Motor wires run in a channel under a folding drone arm, and something must shut it and stiffen the arm. Distances count from the hinge pin, heights from the arm's underside. The channel is 7.8 mm wide between a round knuckle of 5.2 mm radius and the leg's flange, which begins at 75.7 mm; near that end it widens on one side. The flange is a disc of 7.8 mm radius, centred at 83.5 mm and 4 mm off the centre line toward the widened side. A solid corner fills the same side up to 6 mm from the pin, from 1.4 mm off the centre line. Pairs of ribs at 14, 40 and 66 mm, each 1.2 mm long, stand 0.85 mm out of the side walls. Screw posts at 22 and 58 mm end at height 2.3 mm and take 1.4 mm screws with heads of 2.7 x 1.16 mm. A hard landing twists the arm with about 280 N mm. Nothing may stand out below. 50,000 a year are needed.

An open channel twists easily, and a lid stiffens it only if it can't slide lengthwise along the walls. So this cover does more than hide wires. Three thicker blocks, 4 mm long and 2 mm high, have notches that fit over the arm's ribs with 0.05 mm of play and carry the shear that twisting causes. The screws then only hold the cover shut.

The plate is 1 mm of injection-moulded ABS, flush with the arm's underside and 0.12 mm clear of the walls. It follows the channel's widening and ends in a hollow arc, 0.3 mm clear of the leg's flange as seen from below. At each screw, a 4.8 mm boss reaches up 2.3 mm to the arm's post. Its 3 mm counterbore is 1.3 mm deep, so the 1.16 mm head lies below the surface. The knuckle end is cut to a 5.4 mm radius, with room for the solid corner on that side only.

Both ends are shaped to shut the channel. A straight outer end at 74.2 mm would lie 1.5 mm from the round flange at the nearest point but 4.3 mm from it at the straight wall, and leave a hole of about 30 mm². The arc narrows it to a slit of about 0.9 mm, since the flange's top lies 0.8 mm below the plate, but would run out into two sharp tips that fill badly, so these are blunted to about 1 mm. Beyond them, openings of about 3 mm² at the straight wall and 2 mm² at the widened one remain, each less than 2 mm wide. At the knuckle, room cut on both sides would gain nothing, since the widened end fits only one hand of arm anyway, and would leave another hole of about 5 mm² where the arm has no solid corner.

CAD program (CadQuery, mm):

```python
"""Front left cover."""

import math
import cadquery as cq

ARM_WALL = 1.1
SMALL_CLEAR = 1.6
SMALL_HEAD_ROOM = 3.0
KNUCKLE_R = 5.2
FRONT_ARM = dict(length=83.5, offset=-4, width=10, side=1)
CUP_R = 9
FLANGE_R, FLANGE_GAP = 7.8, 0.3  # the leg's round flange, which the cover's outer end follows
GUSSET_L = 6  # how far from the pin the arm's solid corner reaches, between the knuckle and one side wall
COVER_SCREWS, COVER_SEAT = (22, 58), 1.3
COVER_KEYS, COVER_KEY = (14, 40, 66), (1.2, 0.85)  # ribs in the side walls key the cover, which shuts the section against twist


def rib(x0, x1, y0, y1, z0, z1, r=0.0, draft=0.5):
    """A block that has these sizes at its tip z0 and thickens toward its root z1."""
    grow = (z1 - z0) * math.tan(math.radians(draft))
    tip = cq.Sketch().rect(x1 - x0, y1 - y0)
    root = cq.Sketch().rect(x1 - x0 + 2 * grow, y1 - y0 + 2 * grow)
    if r:
        tip = tip.vertices().fillet(r)
        root = root.vertices().fillet(r + grow)
    return (
        cq.Workplane("XY", origin=((x0 + x1) / 2, (y0 + y1) / 2, z0))
        .placeSketch(tip, root.moved(cq.Location(cq.Vector(0, 0, z1 - z0))))
        .loft(ruled=True)
    )


def gusset(arm, play=0.0):
    y0, y1 = sorted((-arm["side"] * (1.4 - play), -arm["side"] * 9))
    return rib(0, GUSSET_L + play, y0, y1, -2, 16, r=1)


def cover_keys(arm, play=0.0):
    (length, proud), wall = COVER_KEY, arm["width"] / 2 - ARM_WALL
    keys = []
    for u in COVER_KEYS:
        for sign in (1, -1):
            y0, y1 = sorted((sign * (wall - proud - play), sign * (wall + 0.3)))
            keys.append(rib(u - length / 2 - play, u + length / 2 + play, y0, y1, 0, 16))
    return keys


arm = FRONT_ARM
length, offset = arm["length"], arm["offset"]
inset = ARM_WALL + 0.12
half = arm["width"] / 2 - inset

# The beam, blended into the round motor cup
cup_r, blend = CUP_R - inset, 8 + inset
hub_y = -(half + blend)
hub_x = length - math.sqrt((cup_r + blend) ** 2 - (hub_y - offset) ** 2)
share = cup_r / (cup_r + blend)
blend_end = (length + (hub_x - length) * share, offset + (hub_y - offset) * share)

screws = [(u, 0) for u in COVER_SCREWS]
keys = [(u, 0) for u in COVER_KEYS]

cover = (
    cq.Workplane("XY")
    .moveTo(0, -half)
    .lineTo(hub_x, -half)
    .tangentArcPoint(blend_end, relative=False)
    .lineTo(length, offset)
    .lineTo(length, half)
    .lineTo(0, half)
    .close()
    .extrude(1)
    .cut(cq.Workplane("XY").circle(KNUCKLE_R + 0.2).extrude(1))
    .cut(cq.Workplane("XY").center(length, offset).circle(FLANGE_R + FLANGE_GAP).extrude(1))
    # blunts the two tips beside the flange to about 1 mm
    .intersect(
        cq.Workplane("XY")
        .box(90, 20, 1, centered=False)
        .translate((length - 4.5 - 90, offset - 1.4, 0))
    )
)

cover = (
    cover
    .union(cq.Workplane("XY").pushPoints(screws).circle((SMALL_HEAD_ROOM + 1.8) / 2).extrude(COVER_SEAT + 1))
    .cut(cq.Workplane("XY").pushPoints(screws).circle(SMALL_HEAD_ROOM / 2).extrude(COVER_SEAT))
    .cut(cq.Workplane("XY").pushPoints(screws).circle(SMALL_CLEAR / 2).extrude(4))
    .union(cq.Workplane("XY").pushPoints(keys).rect(4, 2 * half).extrude(COVER_SEAT + 0.7))
)

for key in cover_keys(arm, 0.05):
    cover = cover.cut(key)
cover = cover.cut(gusset(arm, 0.2))

result = cover
```
